- Holds a pod with two rotors out from the centre frame of a 7.2 kg camera drone.
- Datum: the pod's centre; distances run along the arm's axis. The pod has two clamps of 22 mm bore, 8 mm wide, centred 23 mm either side of the datum. The frame has two more, centred 452 and 482 mm inboard.
- The pod's inboard clamp has a 3 mm cross hole underneath; the frame's innermost clamp has one on top. They must fix reach and angle.
- Speed controllers above and below the arm end 86 mm inboard. From each, two 3 mm leads and one of 1.5 mm run hidden to the frame. A sleeve hides the arm as far as 131 mm.
- Load: up to 62 N at the pod, up or down.
- Rotors turn at 64 to 100 Hz. The pod's inertia about the arm's axis is 0.0010 to 0.0017 kg m², depending on blade angle.
- We don't cut carbon fibre.
- 120 a year.

Twist decides this arm, not strength. I take 22 mm 6061 tube, sawn to 516 mm, drilled and anodised. With a 1.5 mm wall, 62 N at 448 mm from the outer frame clamp's face gives 28 N m and 60 MPa.

Between the clamps 421 mm is free to twist, at about 630 N m/rad. With the pod's inertia that gives 97 to 126 Hz, of which only the lowest end falls within the rotors' range. A 1 mm wall would give 82 to 107 Hz, mostly inside it.

A 10 mm hole through top and bottom, 104 mm inboard, takes the controllers' leads into the bore. It lies under the sleeve, where bending is still small.

The 3 mm pin holes go through one wall only, at the pod's inboard clamp and the frame's innermost one. The outer frame clamp, where the tube is bent most, gets none. The tube ends level with the outermost clamp's face, and 3 mm beyond the innermost one.

CAD program (CadQuery, mm):

```python
"""Front arm."""

import math
import cadquery as cq

TUBE_D = 22
ARM_WALL = 1.5
DIHEDRAL = 3
FRONT_REACH = 467
TUBE_TAIL, TUBE_NOSE = 22, 27  # beyond the middle of the root, and of the pod
LEAD_HOLE_D, LEAD_HOLE_X = 10, -104
ROOT_CLAMP_X = 15
POD_CLAMP_X = 23
CLAMP_PIN_D = 3
ROOT_PIN_X = -ROOT_CLAMP_X / math.cos(math.radians(DIHEDRAL))

reach = FRONT_REACH

tube = (
    cq.Workplane("YZ", origin=(-reach - TUBE_TAIL, 0, 0))
    .circle(TUBE_D / 2)
    .circle(TUBE_D / 2 - ARM_WALL)
    .extrude(reach + TUBE_TAIL + TUBE_NOSE)
)

lead_hole = cq.Workplane("XY").center(LEAD_HOLE_X, 0).circle(LEAD_HOLE_D / 2).extrude(TUBE_D, both=True)
# none at the outer root clamp, where the tube is bent most
root_pin_hole = cq.Workplane("XY").center(ROOT_PIN_X - reach, 0).circle(CLAMP_PIN_D / 2).extrude(TUBE_D)
pod_pin_hole = cq.Workplane("XY").center(-POD_CLAMP_X, 0).circle(CLAMP_PIN_D / 2).extrude(-TUBE_D)

result = tube.cut(lead_hole).cut(root_pin_hole).cut(pod_pin_hole)
```
